A robot thumb leaves the palm through an opening 32.4 mm high. This cover closes the gap between palm and thumb.

Datum: thumb's swing axis at the wrist face, y outward, z up, thumb at mid swing; mm.

- Palm: a flat seat at y -5.4 on three sides of the opening, which runs from z 18.1 to 50.5. A screwed plate presses on the cover's edge, 0.7 above the seat, on the side toward the palm and along the nearest 10 of the upper edge. It does not reach the lower edge, where the palm's wall is 1.5 thick.
- On the side away from the palm, the back cover has a slot 1.2 wide and 15.2 long to hold the edge. With x toward the palm, its mouth is at x -17.1, y -9.4, from z 26.9 to 42.1. It is 3.9 deep and leans 30 degrees from -y toward -x.
- Thumb: a smooth rounded segment, 20.6 wide and 33 to 36 deep. It can be gripped beyond a line from y 54.5, z 25 by y 31, z 56 to y 26, z 69, and short of a rim from y 74, z 61.9 by y 65, z 61.9, y 57.5, z 56, y 48.5, z 61.5 and y 45.3, z 68.5 to y 44.5, z 77, past which the next segment turns.
- The thumb swings 60 degrees each way and bends 27 degrees.
- At the ends of the swing only 3.0 remains between the thumb's arms and the fixed parts.
- It must come off for service without cutting or glue, and hardly resist the motion. 1,000 a year.

Large swing in little room asks for folds, and removal without glue asks for stretch. One silicone moulding gives both: it is pressed between two halves and stripped off its core.

Seven ribs share the motion. The wall is 1.3 mm at the crests and 0.7 to 1 mm on the sloping flanks of the folds, so a fold pinched double is 2.6 mm at most and still passes the 3.0 mm gap. The folds are deepest at the lower edge, 3.2 mm, then 2.9 mm at the sides and 1.8 mm at the top.

At the palm a flat skirt, 0.8 mm thick, overlaps the opening by about 3 mm. The plate squeezes it by 0.1 mm. On the side away from the palm, a tongue 1.4 mm thick and 14 mm long is pressed into the 1.2 mm slot. Plate and tongue leave the lower edge free, and bending the thumb draws on just that edge, so by itself it could lift and open a gap. A lip there, 1 mm thick and 9 mm long, hooks about 2 mm behind the palm's 1.5 mm wall. The palm's draft lifts the opening's edge to about z 19 at the seat, and the arm that bears the thumb begins at z 21, so the lip crosses between them, from z 19.2 to 20.2. A longer one would meet the palm's corner at one end and the opening's round at the other. The lip is tucked in with a blunt blade before the plate is screwed on, and a firm pull draws it out.

At the thumb a cuff grips the segment. It is moulded 0.8 mm tight all round, a stretch of about 6%, and is 1.05 mm thick, so it stands about 1 mm proud, with a bevelled end so that nothing catches its edge. It pulls off by hand. At 0.15 mm tight the stretch would be only about 1%, and silicone mouldings of this size can vary by as much, so such a cuff could sit loose and creep as the thumb swings. The last fold is drawn in by a further 0.65 mm all round at its end, which keeps it joined to the tighter cuff at the top.

CAD program (CadQuery, mm):

```python
"""Bellows. Drawn from the thumb's datum; only SWING_AXIS and the tongue's x, y and z are in the hand's axes, from which the thumb's are turned by 30 degrees."""

import math
import cadquery as cq

STRETCH = 0.8  # the cuff is moulded so much tight all round
SWING_AXIS = (-26.7, 17.2)
SWING_POSE = 120
THUMB_FULL, BELLOWS_FULL = 0.9, 0.86
THUMB_ROWS = [(37, 21.5, 19, 55.5, 10), (50, 32.5, 28, 61.5, 10.3), (59.8, 44, 37, 68, 10.3), (66.5, 54, 43, 72.5, 10.1),
              (72, 63, 48, 76.8, 9.8), (76, 70.5, 55, 82.3, 9.1), (78, 77, 63, 88.3, 8.3), (79, 82, 69, 92, 7.8)]
SEAT_Y = -5.4  # the plane of the palm on which it stands
RIBS = [(SEAT_Y, 16.5, SEAT_Y, 52.4, 15), (5, 10.8, 0.7, 53, 15), (11.8, 10.7, 4.8, 53.8, 15), (19, 12, 9, 55, 15.1), (26.2, 14.3, 13.7, 56.6, 15.1),
        (33.5, 17.6, 18, 58.8, 14.9), (40.2, 21.6, 22.2, 61.4, 14.5), (47.2, 26.8, 26.5, 64.3, 13.8)]
FOLD = (3.2, 1.8, 2.9)  # depth of a fold: below, above, at the sides
FOLD_WALL, CUFF_T, SKIRT_T = 1.3, 0.25, 0.8  # CUFF_T: from the segment's face to the cuff's outside, as moulded; its wall is CUFF_T + STRETCH
FOLD_END_IN = 0.65  # the last fold ends so much further in, to meet the tight cuff
TONGUE_X = -36.8
TONGUE_Y = -3
TONGUE_Z = (27.5, 41.5)
TONGUE_T = 1.4
CUFF, CUFF_BEVEL = [(74, 54.5), (56.5, 52.2, 9), (45, 59.5, 10), (35.8, 77)], 0.6
# A lip on the lower edge: (y, z) from the root's wall over the palm's edge and down behind its 1.5 mm wall
LIP_X = (-3, 6)
LIP = [(-4.35, 17.1), (-4.35, 20.2), (-8, 20.2), (-8, 18.4), (-7.4, 16.8), (-7, 16.8), (-7, 19.2), (-5.35, 19.2), (-5.35, 17.1)]


def even(rows, count):
    """Rows at even steps, on curves through the given ones that never overshoot them."""
    steps = [math.dist(a, b) for a, b in zip(rows, rows[1:])]
    rates = [[(v - u) / h for u, v in zip(a, b)] for a, b, h in zip(rows, rows[1:], steps)]
    slopes = [rates[0], *([2 * p * q / (p + q) if p * q > 0 else 0 for p, q in zip(a, b)] for a, b in zip(rates, rates[1:])), rates[-1]]
    starts, out = [sum(steps[:k]) for k in range(len(steps))], []
    for i in range(count):
        s = i * sum(steps) / (count - 1)
        k = sum(start <= s for start in starts) - 1
        t, h = (s - starts[k]) / steps[k], steps[k]
        out.append([(1 + 2 * t) * (1 - t) ** 2 * a + t * (1 - t) ** 2 * h * p + t * t * (3 - 2 * t) * b + t * t * (t - 1) * h * q
                    for a, b, p, q in zip(rows[k], rows[k + 1], slopes[k], slopes[k + 1])])
    return out


def arch(a, b, rise, full, lean=0.03):
    """Two curves from a over the crest to b; full is 0.55 for an ellipse and 1 for nearly square; lean gives the feet their draft."""
    top, half, slant = (a + b) * 0.5 + rise, (b - a) * 0.5, (b - a).normalized() * (rise.Length * lean)
    return [cq.Edge.makeBezier([a, a + (rise + slant) * full, top - half * full, top]),
            cq.Edge.makeBezier([top, top + half * full, b + (rise - slant) * full, b])]


def limb_section(row, full, grow=0.0):
    """A section of the thumb or the bellows: the whole ring."""
    y0, z0, y1, z1, half = row
    a, b = cq.Vector(0, y0, z0), cq.Vector(0, y1, z1)
    out = (b - a).normalized() * grow
    a, b = a - out, b + out
    rise = cq.Vector(half + grow, 0, 0)
    return cq.Wire.assembleEdges(arch(a, b, rise, full) + arch(b, a, rise * -1, full))


def limb(grow):
    """The thumb, grown all round."""
    sections = [limb_section(r, THUMB_FULL, grow) for r in even(THUMB_ROWS, 10)]
    return cq.Workplane(obj=cq.Solid.makeLoft(sections))


def bellows_rows(wall):
    """Root, then fold and crest in turn."""
    def between(p, q, t, sunk, further=0.0):
        y0, z0, y1, z1, half = (a + (b - a) * t for a, b in zip(p, q))
        up = cq.Vector(y1 - y0, z1 - z0, 0).normalized()
        low, high, side = (d * sunk + wall + further for d in FOLD)
        return (y0 + up.x * low, z0 + up.y * low, y1 - up.x * high, z1 - up.y * high, half - side)

    rows = [between(RIBS[0], RIBS[1], -0.05 * bool(wall), 0)]
    for p, q in zip(RIBS, RIBS[1:]):
        rows += [between(p, q, 0.13, 0), between(p, q, 0.55, 1 if p is not RIBS[0] else 0.4), between(p, q, 0.89, 0)]
    return rows + [between(*RIBS[-2:], 1.13, 0), between(*RIBS[-2:], 1.55, 0.85, FOLD_END_IN)]


def folds(wall):
    sections = [limb_section(r, BELLOWS_FULL) for r in bellows_rows(wall)]
    return cq.Workplane(obj=cq.Solid.makeLoft(sections, True))


# Seven ribs between a skirt on the palm and a cuff on the thumb's base segment
cuff_side = [(47.5, 24.5), (70, 30), *(p[:2] for p in CUFF), (24.5, 68)]
cuff_block = cq.Workplane("YZ", origin=(-14, 0, 0)).polyline(cuff_side).close().extrude(28)
for y, z, r in CUFF[1:3]:
    cuff_block = cuff_block.edges(cq.selectors.NearestToPointSelector((0, y, z))).fillet(r)

cuff = limb(CUFF_T).intersect(cuff_block)
cuff = (
    cuff.faces("not %BSPLINE")
    .edges("not |X")
    .filter(lambda e: e.Center().z > CUFF[1][1] and e.Center().y > CUFF[-1][0])
    .chamfer(CUFF_BEVEL)
)

skirt = (
    cq.Workplane("XZ", origin=(0, SEAT_Y, 0))
    .polyline([(-2, 15.2), (17.6, 15.2), (17.6, 54), (-2, 54)])
    .close()
    .extrude(-SKIRT_T)
    .edges(cq.selectors.NearestToPointSelector((17.6, SEAT_Y + SKIRT_T / 2, 15.2)))
    .fillet(11)
    .edges(cq.selectors.NearestToPointSelector((17.6, SEAT_Y + SKIRT_T / 2, 54)))
    .fillet(7)
)

left, right = TONGUE_X - TONGUE_T / 2, TONGUE_X + TONGUE_T / 2
tongue = (
    cq.Workplane("XY", origin=(0, 0, TONGUE_Z[0]))
    .polyline([(TONGUE_X, TONGUE_Y), (right, TONGUE_Y + 1), (right, 4.4), (right + 0.9, 6.3), (left, 7.6), (left, TONGUE_Y + 1)])
    .close()
    .extrude(TONGUE_Z[1] - TONGUE_Z[0])
    .translate((-SWING_AXIS[0], -SWING_AXIS[1], 0))
    .rotate((0, 0, 0), (0, 0, 1), 90 - SWING_POSE)
)

outer = cuff.union(folds(0)).union(skirt).union(tongue)

room_block = (
    cq.Workplane("YZ", origin=(-14, 0, 0))
    .polyline([(49, 26.5), (90, 50), (60, 95), (26, 69)])
    .close()
    .extrude(28)
)
room = limb(-STRETCH).intersect(room_block).union(folds(FOLD_WALL))

lip = cq.Workplane("YZ", origin=(LIP_X[0], 0, 0)).polyline(LIP).close().extrude(LIP_X[1] - LIP_X[0])

result = outer.cut(room).union(lip)  # after the room, into which the lip reaches
```
